A robot's fibre bundle passes over the top of a round mast and must be held there in a fixed bow. You design the lower half, which sits on the mast. A cap, designed separately, closes it along the bundle's centre line with four M3 screws and nuts.

Origin: centre of the mast's top; y to the rear, z up. The mast is 25.4 mm across, with an M6 thread in its right side at z −18. The bundle is 22 mm thick with a soft sleeve. It arrives from the front, rising at 50°, and leaves at the rear, falling at 78°. Where it is held still it may not be bent tighter than 75 mm, and where it moves not tighter than 200 mm. Its plug is too big to thread through anything. The bundle must not slip or chafe at the ends while the arm moves, and may pull with 150 N. Quantity: 200 a year.

A curved channel with a socket under it would need a mould with awkward cores. At 200 a year, printing it in PA12 powder needs no tool.

The channel bends at 76 mm, just above the limit, over 128° from entry to exit. Since this half ends at the bundle's centre line, the bundle is laid in from above with its plug on. The bore is 21.4 mm, so the closed cap squeezes the 22 mm sleeve by 0.6 mm and grips along the whole bow. At both ends the bore flares to 29 mm, so the moving bundle rolls off a round edge. That edge has a radius of only 12 mm and spares the sleeve, not the fibre: the bundle must hang with enough slack outside to keep its moving bends above 200 mm.

The half shell is 34 mm across outside, with a wall of about 6 mm. But at the rear of the mast's top the socket comes close to the channel. With the bow's centre 30 mm in front of the mast's axis, only 0.9 mm would part them, and the mast's rim could break through to the sleeve. So the centre lies 26 mm in front, which leaves 3.5 mm. The cap's designer is asked to use the same centre, 26 mm in front of the mast's axis and 48 mm below its top. Two pairs of ears, near the ends, take the M3 screws.

The socket is 36 mm deep with a 25.8 mm bore, so the mast takes the sideways load. One M6 bolt, through a flat boss, stops it lifting and turning. If the full 150 N pulls sideways at the front end, 84 mm from the mast's axis, it turns the guide with 12.6 N m. A wall of 3.1 mm, hardly more than the socket's own, would be pressed against the bolt with about 870 N, or 47 MPa, which is all that PA12 bears. So the boss reaches 20 mm out from the mast's axis and has 7.1 mm of wall, which brings this to about 770 N, or 18 MPa. The bolt is an M6 × 20 on a 1.6 mm washer, and 11 mm of it stand in the mast's thread.

The model, in CadQuery:

```python
"""Mast guide."""

import cadquery as cq

CLEAR = {3: 3.4, 4: 4.5, 5: 5.5, 6: 6.6, 8: 9, 10: 11, 12: 13.5, 14: 15.5, 16: 18}

BUNDLE_D = 22
CLIP_SQUEEZE = 0.6
MAST_D = 25.4
GUIDE_R, GUIDE_D, GUIDE_BORE, GUIDE_SWEEP, GUIDE_SOCKET, GUIDE_CENTRE = 76, 34, BUNDLE_D - CLIP_SQUEEZE, (-50, 78), 36, (0, -26, -48)  # 3.5 of wall stays between channel and socket
GUIDE_GRIP, GUIDE_MOUTH, GUIDE_FLARE = GUIDE_D - 2, GUIDE_D - 5, 9
GUIDE_BOSS = 20  # its face, from the mast's axis; the wall behind it bears on the bolt when the bundle pulls sideways
GUIDE_EAR, GUIDE_EAR_H, GUIDE_EAR_IN, GUIDE_SCREWS = (58, 12, 4), 6, 10, [(-23, 0), (23, 0)]


def on_guide(body, angle):
    """Swing a body about the X axis from the top of the bow to its angle; the origin is the mast's top."""
    return body.rotate((0, 0, 0), (1, 0, 0), -angle).translate(GUIDE_CENTRE)


def guide_bow(d, past=0):
    first, last = GUIDE_SWEEP
    bow = (
        cq.Workplane("XZ")
        .center(0, GUIDE_R)
        .circle(d / 2)
        .revolve(last - first + 2 * past, (0, -GUIDE_R, 0), (1, -GUIDE_R, 0))
    )
    return on_guide(bow, last + past)


def guide_mouth(angle, way):
    """The flare at one end of the bow, whose bore opens that way."""
    neck = GUIDE_BORE / 2 - 2
    flare = (
        cq.Workplane("XY", origin=(0, 0, GUIDE_R))
        .polyline([
            (0, -2 * GUIDE_FLARE * way),
            (neck, -2 * GUIDE_FLARE * way),
            (GUIDE_BORE / 2, -GUIDE_FLARE / 2 * way),
            (GUIDE_MOUTH / 2, 0),
            (0, 0),
        ])
        .close()
        .revolve(360, (0, 0, 0), (0, 1, 0))
        .edges(cq.selectors.RadiusNthSelector(1))
        .fillet(12)
    )
    return on_guide(flare, angle)


def guide_ear(angle):
    width, height, radius = GUIDE_EAR
    ear = (
        cq.Workplane("XY", origin=(0, 0, GUIDE_R))
        .box(width, height, 2 * GUIDE_EAR_H)
        .edges("|Z")
        .fillet(radius)
        .faces(">Z")
        .workplane()
        .pushPoints(GUIDE_SCREWS)
        .hole(CLEAR[3])
    )
    return on_guide(ear, angle)


# The bow with its ears: what lies inside the parting drum
drum = cq.Workplane("YZ", origin=GUIDE_CENTRE).circle(GUIDE_R).extrude(GUIDE_D, both=True)
half = (
    guide_bow(GUIDE_D)
    .union(guide_ear(GUIDE_SWEEP[0] + GUIDE_EAR_IN))
    .union(guide_ear(GUIDE_SWEEP[1] - GUIDE_EAR_IN))
    .intersect(drum)
    .cut(guide_bow(GUIDE_BORE, 2))
    .cut(guide_mouth(GUIDE_SWEEP[0], -1))
    .cut(guide_mouth(GUIDE_SWEEP[1], 1))
)

grip = cq.Workplane("XY", origin=(0, 0, -GUIDE_SOCKET)).circle((GUIDE_GRIP - 0.4) / 2).extrude(GUIDE_SOCKET + 12)
boss = cq.Workplane("YZ", origin=(-GUIDE_BOSS, 0, -GUIDE_SOCKET / 2)).circle(14 / 2).extrude(GUIDE_BOSS)
socket = cq.Workplane("XY", origin=(0, 0, -GUIDE_SOCKET)).circle((MAST_D + 0.4) / 2).extrude(GUIDE_SOCKET)
bolt = cq.Workplane("YZ", origin=(-GUIDE_BOSS - 1, 0, -GUIDE_SOCKET / 2)).circle(CLEAR[6] / 2).extrude(GUIDE_BOSS)

result = (
    half
    .union(grip)
    .union(boss)
    .cut(guide_bow(GUIDE_BORE, 2))
    .cut(socket)
    .cut(bolt)
)
```
